A shroud guides a fan's air forward along a square servo motor. This is its right half. Datum: the shroud's front edge and the motor's axis.

- Motor: flats 95 mm from the axis. Spacers 11 mm high stand between motor and shroud, with M4 screws 56 mm right of the middle: on top at 7, underneath at 12 and 72.
- Connectors with plugs reach 30 mm either side of the middle on top. They are in place before the shroud slides on from the rear.
- A rear wall with the fan, 1.5 mm thick, has its front face at 211.5 and is welded in.
- The left half is welded on along the middle underneath.
- Terminal box on top, 64 x 98, centred 73 right and 164 back: four M4 clinch nuts on 36 x 81, and a 17.3 mm cable gland below it at 67 right, 142 back.
- Rough handling; 400 a year.

The half is 1.5 mm DC01, laser cut and bent twice: half a floor, a wall and a top flap. A whole shroud in one piece would need the press brake's punch inside an almost closed box, so I split it underneath and weld it there.

The spacers set the inside 106 mm from the axis, which leaves an 11 mm air gap and makes the shroud 215 mm square. It is 213 mm long, flush with the rear wall.

The flap stops 40 mm from the middle. With the left half this leaves an 80 mm opening over the whole length, so the shroud slides past the connectors. Some air escapes there, the price of easy removal.

Holes for the M4 spacer screws are 5 mm, because welding shifts things. The box gets four 5.4 mm holes for clinch nuts, and its gland passes a 19 mm hole. Two further 4.5 mm holes in the flap and two of 6 mm in the wall stay empty. Powder coating follows welding.

CAD program (CadQuery, mm):

```python
"""Right shroud."""

import cadquery as cq

CLINCH_HOLE = 5.4
SHROUD, SHROUD_T, SHROUD_R = 215, 1.5, 1.5
SHROUD_L = 213
SHROUD_OPENING = 80
SPACER_X = 56
SPACER_Y = 7
SHROUD_HOLE = 5  # leaves the M4 screws the scatter of a welded shroud
FLAP_HOLE, FLAP_HOLE_Y = 4.5, (55, 80)
UNDER_SPACER_Y = (SPACER_Y + 5, 72)
EDGE_HOLE, EDGE_HOLE_AT = 4, (-45, 162)
SIDE_HOLE, SIDE_HOLE_Y, SIDE_HOLE_PITCH = 6, 153, 70
BOX_L = 98
BOX_X = 73
BOX_FIXING_PITCH = (36, 81)
OUTLET_AT = (-6, -22)
OUTLET_ROOM = 19
BOX_Y = SHROUD_L - BOX_L / 2


def grid(along_x, along_y):
    return [(i * along_x / 2, j * along_y / 2) for i, j in ((-1, -1), (1, -1), (1, 1), (-1, 1))]


BOX_FIXINGS = grid(*BOX_FIXING_PITCH)


def shroud_holes(side):
    """Holes of the right (1) or left (-1) half as (x, y, diameter) in its flap and in its floor, and (y, z) in its wall."""
    flap = [(side * SPACER_X, SPACER_Y, SHROUD_HOLE)] + [(side * SPACER_X, y, FLAP_HOLE) for y in FLAP_HOLE_Y]
    if side > 0:
        flap += [(BOX_X + x, BOX_Y + y, CLINCH_HOLE) for x, y in BOX_FIXINGS] + [(BOX_X + OUTLET_AT[0], BOX_Y + OUTLET_AT[1], OUTLET_ROOM)]
    else:
        flap += [(*EDGE_HOLE_AT, EDGE_HOLE)]
    floor = [(side * SPACER_X, y, SHROUD_HOLE) for y in UNDER_SPACER_Y]
    wall = [(SIDE_HOLE_Y, k * SIDE_HOLE_PITCH / 2) for k in (-1, 1)]
    return flap, floor, wall


side = 1

flap, floor, wall = shroud_holes(side)

inside = (
    cq.Workplane("XZ")
    .rect(SHROUD - 2 * SHROUD_T, SHROUD - 2 * SHROUD_T)
    .extrude(-SHROUD_L)
    .edges("|Y")
    .fillet(SHROUD_R)
)
opening = cq.Workplane("XZ").center(0, SHROUD / 2).rect(SHROUD_OPENING, SHROUD / 2).extrude(-SHROUD_L)
# the halves meet in a butt weld underneath
other_half = cq.Workplane("XZ").center(-side * SHROUD / 2, 0).rect(SHROUD, 2 * SHROUD).extrude(-SHROUD_L)

half = (
    cq.Workplane("XZ")
    .rect(SHROUD, SHROUD)
    .extrude(-SHROUD_L)
    .edges("|Y")
    .fillet(SHROUD_R + SHROUD_T)
    .cut(inside)
    .cut(opening)
    .cut(other_half)
)

for holes, z in ((flap, SHROUD / 2), (floor, -SHROUD / 2)):
    for x, y, d in holes:
        half = half.cut(cq.Workplane("XY", origin=(x, y, z)).circle(d / 2).extrude(2 * SHROUD_T, both=True))

half = half.cut(
    cq.Workplane("YZ", origin=(side * SHROUD / 2, 0, 0))
    .pushPoints(wall)
    .circle(SIDE_HOLE / 2)
    .extrude(2 * SHROUD_T, both=True)
)

result = half
```
